We need a stop on a robot's tool shaft that ends the upward stroke. It moves openly above the customer's parts, so it must not rust or shed paint. One per robot, 300 a year.

The shaft is Ø25, hardened, with grooves along it. Heights count from the top of the tool flange's hub. The stop's upper face belongs at 51. The shaft has a spot for an M4 set screw at 37, Ø4.2 and 1 deep.

Above, the stop meets a rubber ring, Ø40 outside and Ø27 inside, which lies 3 mm up inside a Ø44 mouth. The drive can press them together with 900 N. The stop must come off for service without marking the shaft's running surface.

A slit clamp collar grips the grooved shaft without marking it. I turn it from stainless 303, which cuts well and needs no coating, then slit and tap it.

It is Ø41, so it covers the rubber ring, except at its slit and notch, and enters the Ø44 mouth with 1.5 mm to spare all round. On about 645 mm² of the ring, 900 N is 1.4 MPa. The collar is 28 high, which leaves 23 mm above the hub.

An M4 × 16 screw crosses the 1.5 mm slit at mid-height. A notch over the full height gives its head a flat seat. The head stands some 2.5 mm proud, well below the part that enters the mouth. An M4 set screw, also at mid-height, stands in the shaft's spot. It fixes the height at assembly and backs up the clamp if that slips. All bore and rim edges have 0.5 mm chamfers.

The part in CadQuery (millimetres):

```python
"""Lower collar. z = 0 is its lower face, 23 above the top of the tool flange's hub."""

import math

import cadquery as cq

LEAD_IN = 0.5
CLEARANCE = {3: 3.4, 4: 4.5, 5: 5.5, 6: 6.6, 8: 9, 16: 18}
QUILL_D = 25
LOW_COLLAR, COLLAR_SLIT, COLLAR_SLIT_ANGLE, COLLAR_SCREW_R, COLLAR_SEAT, COLLAR_NOTCH = (41, 28), 1.5, 222, 16.3, 8, 4
COLLAR_LOCK_ANGLE = 330


def radial(angle, radius, z):
    """A plane that touches a round face from outside."""
    x, y = math.cos(math.radians(angle)), math.sin(math.radians(angle))
    return cq.Plane(origin=(radius * x, radius * y, z), xDir=(0, 0, 1), normal=(x, y, 0))


def collar_seat(height):
    return cq.Workplane("XZ", origin=(COLLAR_SCREW_R, -COLLAR_SEAT, height / 2))


def collar(d, height, bore, lock):
    """A slit collar; a screw across the slit draws it shut, and a set screw locks it on the quill."""
    ring = (
        cq.Workplane("XY")
        .circle(d / 2)
        .circle(bore / 2)
        .extrude(height)
        .edges("%CIRCLE")
        .chamfer(LEAD_IN)
    )
    slit = cq.Workplane("XY").box(d, COLLAR_SLIT, height, centered=(False, True, False))
    notch = collar_seat(height).center(10 - COLLAR_NOTCH, 0).rect(20, height).extrude(20)
    screw_clearance = collar_seat(height).circle(CLEARANCE[4] / 2).extrude(-COLLAR_SEAT)
    screw_thread = collar_seat(height).circle(4 / 2).extrude(-d)
    set_screw = cq.Workplane(lock).circle(4 / 2).extrude(-d / 2)
    return ring.cut(slit).cut(notch).cut(screw_clearance).cut(screw_thread).cut(set_screw)


d, height = LOW_COLLAR
result = collar(d, height, QUILL_D, radial(COLLAR_LOCK_ANGLE - COLLAR_SLIT_ANGLE, d / 2, height / 2))
```
